Design the Return key's cap for a computer keyboard, one per machine, 100,000 a year. The origin is the slider's axis, with y to the rear and z from the key circuit.

Its place among the other keys is an L with corners (−10.75,−19), (13,−19), (13,19), (−15.5,19), (−15.5,0) and (−10.75,0). The slider's top is at z 21.5, with a socket 3 × 2 mm and 4.3 mm deep. An 8.8 mm spring pushes up at the same level. The guide, 7.6 mm across, reaches z 17.7; the frame's top is z 7.8. Travel is 3.5 mm.

The key must go down level when pressed at either end. A 1.2 mm wire does this: its long run lies along y at x −5.5, z 12.95, straight to y ±10, and must turn freely in the cap. Fixed hooks for it fill y ±5.9 to ±8.1, up to z 10.2. Expect 20 N blows.

An L this long tips on a single slider, so the cap's real job is to hold the wire. I mould two clips inside it at y ±9.2. They are 1.6 mm thick, which puts them 0.3 mm outside the fixed hooks when the key is down.

Each clip has a 1.35 mm bore in which the 1.2 mm wire turns, and a 0.9 mm mouth that catches it by 0.15 mm a side. A slit runs 6.5 mm above the wire, so that the jaw can spring open as the cap is pressed on.

The rest is a hollow ABS shell with 1.2 mm walls, 0.35 mm inside its outline all round. Its skirt ends at z 11.7, so it stays 0.4 mm above the frame at full travel. A peg with four crush ribs grips the slider, and the roof sits flat on the slider's top to carry blows. The top is dished by 0.6 mm. Two blades in the mould draw out first and free the clips.

The model, in CadQuery:

```python
"""Return cap."""

import math

import cadquery as cq

DRAFT = 1
PITCH = 19
CAP_GAP = 0.35
CAP_TOP = 23.5
CAP_SKIRT = 11.7
CAP_LEAN = 2.6
CAP_SHIFT = 0.8
DISH = 0.6
CAP_WALL, CAP_ROOF = 1.2, CAP_TOP - 2
FRAME_TOP = 7.8
PEG_L, PEG_W, PEG_H, CRUSH_R, GRIP = 3, 2, 4, 0.25, 0.08  # a cap's peg holds in its slider by four crush ribs
RETURN_AT = (272, 3 * PITCH)
WIRE_D = 1.2
WIRE_BEND = 1.5
WIRE_Y = 5.5
WIRE_DROP = 4.5
SHORT_SPAN = 23
CLIP_T, CLIP_JAW, CLIP_BORE, CLIP_MOUTH, CLIP_SLIT = 1.6, 1.9, 1.35, 0.9, 6.5
WIRE_Z = FRAME_TOP + WIRE_D / 2 + 0.05 + WIRE_DROP


def cap_body(outline, inset, top, corner=1.2):
    """The tapered body of a cap, from its skirt up to top."""
    sections = []
    for z in (CAP_SKIRT, top):
        rise = (z - CAP_SKIRT) / (CAP_TOP - CAP_SKIRT)
        wire = cq.Wire.makePolygon([cq.Vector(x, y, 0) for x, y in outline], close=True)
        wire = wire.offset2D(-CAP_GAP - inset - CAP_LEAN * rise, "intersection")[0]
        section = cq.Sketch().face(wire).vertices().fillet(max(corner - inset, 0.5))
        sections.append(section.moved(cq.Location(cq.Vector(0, CAP_SHIFT * rise, z))))
    return cq.Workplane("XY").placeSketch(*sections).loft()


def make_peg():
    """The peg for the slider, with its crush ribs."""
    roof = cq.Workplane("XY", origin=(0, 0, CAP_ROOF))
    ribs = roof.rarray(PEG_L / 2, PEG_W + GRIP - 2 * CRUSH_R, 2, 2).circle(CRUSH_R).extrude(-PEG_H)
    return roof.rect(PEG_L, PEG_W - 0.3).extrude(-PEG_H).edges("|Z").fillet(0.3).union(ribs)


def make_clip(side):
    """A clip for the wire, before it is slit."""
    height = CAP_ROOF - CAP_SKIRT
    draw = 2 * height * math.tan(math.radians(DRAFT))
    y = side * ((SHORT_SPAN - CLIP_T) / 2 - WIRE_BEND)
    return (
        cq.Workplane("XY", origin=(CLIP_JAW - WIRE_Y - 6 / 2, y, CAP_ROOF))
        .rect(6, CLIP_T)
        .workplane(offset=-height)
        .rect(6 - draw, CLIP_T - draw)
        .loft()
    )


def make_cap(outline, dish=DISH, edge=0.6):
    """A hollow cap with a peg for its slider and two slit clips for the wire."""
    room = cap_body(outline, CAP_WALL, CAP_ROOF).faces(">Z").edges().fillet(0.3)
    room = room.cut(make_peg()).cut(make_clip(-1)).cut(make_clip(1))

    body = cap_body(outline, 0, CAP_TOP)
    top = body.faces(">Z").val().BoundingBox()
    radius = (top.xlen / 2 + 0.5) ** 2 / (2 * dish)
    dish_tool = (
        cq.Workplane("XZ", origin=((top.xmin + top.xmax) / 2, 2 * PITCH, CAP_TOP - dish + radius))
        .circle(radius)
        .extrude(4 * PITCH)
    )
    body = body.cut(dish_tool).faces(">Z").edges().fillet(edge).cut(room)

    jaw = [(0.75, CAP_SKIRT - WIRE_Z), (CLIP_MOUTH / 2, -0.6), (CLIP_MOUTH / 2 - 0.05, CLIP_SLIT)]
    wire = cq.Workplane("XZ", origin=(-WIRE_Y, SHORT_SPAN / 2 - 1, WIRE_Z))
    bore = wire.circle(CLIP_BORE / 2).extrude(SHORT_SPAN - 2)
    slit = wire.polyline(jaw + [(-x, z) for x, z in jaw[::-1]]).close().extrude(SHORT_SPAN - 2)
    return body.cut(bore.union(slit))


RETURN_CELL = [(x * PITCH - RETURN_AT[0], y * PITCH) for x, y in ((13.75, -1), (15, -1), (15, 1), (13.5, 1), (13.5, 0), (13.75, 0))]

result = make_cap(RETURN_CELL)
```
